- Connects a robot's upper arm tube to a joint housing; one at each end, 1,000 a year.
- Datum: the rim face of the housing's socket, with z toward the tube.
- Socket: 145 mm bore, 18 mm deep, with a 126 mm opening in its floor. Twelve countersunk M5 screws come in radially at z = −8.5 mm. They are evenly spaced. A 4 mm dowel stands in the floor at 68 mm radius, midway between two screws.
- An elastic band, 158 mm outside, lies round the socket and must not creep off toward the tube.
- Tube: aluminium, 127 mm outside, 120.65 mm inside, ending at z = 4 mm. It has four 6.1 mm cross holes, 20 mm from its end and evenly spaced, the nearest two 45° to either side of the dowel.
- Load: 480 Nm, as bending or as twist.
- Cables pass through the middle. People may touch the outside.

Everything here is round and must run true, so the collar is turned in 6061-T6 and drilled.

The plug is 144.88 mm in diameter and 17.5 mm long. It ends 0.5 mm short of the socket's floor, so the rim face seats first. Its wall is 9.4 mm, enough thread for the M5 screws. The 158 mm rim traps the band.

The tube goes 32 mm into a 127.4 mm bore, with 0.2 mm all round for epoxy. In bending the bond sees 480,000 / (π × 63.5² × 32) = 1.2 MPa, and half that in twist.

Four reamed 6 mm holes at z = 24 mm take pins through the tube. Should the bond fail, bending in line with two opposite pins puts 480 / 0.127 = 3.8 kN on each, or 134 MPa in shear. Outside, the collar tapers from 158 to 134 mm toward the tube, which leaves 9.3 mm of metal round the pins and a step of only 3.5 mm at the tube.

The part in FreeCAD (millimetres):

```python
"""Arm collar."""

import math
import FreeCAD as App
import Part
from FreeCAD import Vector

PLUG_PLAY = 0.12  # off the diameter of the plug between two links
LEAD, BREAK = 0.5, 0.3  # lead-in chamfers


class ARM:  # J1 to J3
    port_d = 158
    plug_d, socket, port_bore, band_w = 145, 18, 126, 17
    radial, radials, dowel, dowel_r = (5, 12), 12, (4, 10), 68


TUBE_WALL, TUBE_PLAY, PLUG_SHORT = 3.175, 0.4, 0.5
UPPER_D, COLLAR_H, COLLAR_RIM, COLLAR_TIP = 127, 36, 12, 134
COLLAR_SEAT = 4
UPPER_PIN = (6, 12)
UPPER_PIN_Z = 20


def chamfered(outline):
    """The corners of an outline of (diameter, z) or (diameter, z, chamfer), as (radius, z)."""
    corners, out = [(p[0] / 2, p[1]) for p in outline], []
    for k, (here, given) in enumerate(zip(corners, outline)):
        if len(given) == 2:
            out.append(here)
            continue
        for other in (corners[k - 1], corners[(k + 1) % len(corners)]):
            share = given[2] / math.dist(here, other)
            out.append(tuple(a + (b - a) * share for a, b in zip(here, other)))
    return out


def half_section(outline):
    """The face of a turned shape."""
    points = [Vector(r, 0, z) for r, z in chamfered(outline)]
    return Part.Face(Part.makePolygon(points + points[:1]))


def round_about(d, count, z):
    """Places round a cylinder, half a pitch off the x axis, each with its direction inward."""
    places = []
    for k in range(count):
        angle = math.radians(180 / count + 360 * k / count)
        out = Vector(math.cos(angle), math.sin(angle), 0)
        places.append((out * (d / 2) + Vector(0, 0, z), -out))
    return places


def drill(shape, places, d, depth):
    return shape.cut([Part.makeCylinder(d / 2, depth, at, way) for at, way in places])


def radial_places(j, d, z=0):
    return round_about(d, j.radials, z - j.band_w / 2)


def dowel_depth(j):
    return j.dowel[1] / 2 + 1


def cut_plug(shape, j, face, end):
    shape = drill(shape, radial_places(j, j.plug_d, face), j.radial[0], (j.plug_d - j.port_bore) / 2 + 1)
    return drill(shape, [(Vector(j.dowel_r, 0, end), Vector(0, 0, 1))], j.dowel[0], dowel_depth(j))


def arm_collar_outline():
    plug, end, seat = ARM.plug_d - PLUG_PLAY, PLUG_SHORT - ARM.socket, UPPER_D + TUBE_PLAY
    lip = UPPER_D - 2 * TUBE_WALL
    return [(ARM.port_bore, end, LEAD), (plug, end, 1), (plug, 0), (ARM.port_d, 0, BREAK), (ARM.port_d, COLLAR_RIM), (COLLAR_TIP, COLLAR_H), (seat, COLLAR_H, LEAD),
            (seat, COLLAR_SEAT), (lip, COLLAR_SEAT), (lip, 0), (ARM.port_bore, -3)]


part = half_section(arm_collar_outline()).revolve(Vector(0, 0, 0), Vector(0, 0, 1), 360)
part = cut_plug(part, ARM, 0, PLUG_SHORT - ARM.socket)
part = drill(part, round_about(ARM.port_d, 4, COLLAR_SEAT + UPPER_PIN_Z), UPPER_PIN[0], (ARM.port_d - UPPER_D) / 2 + 1)

result = part
Part.show(result)
```
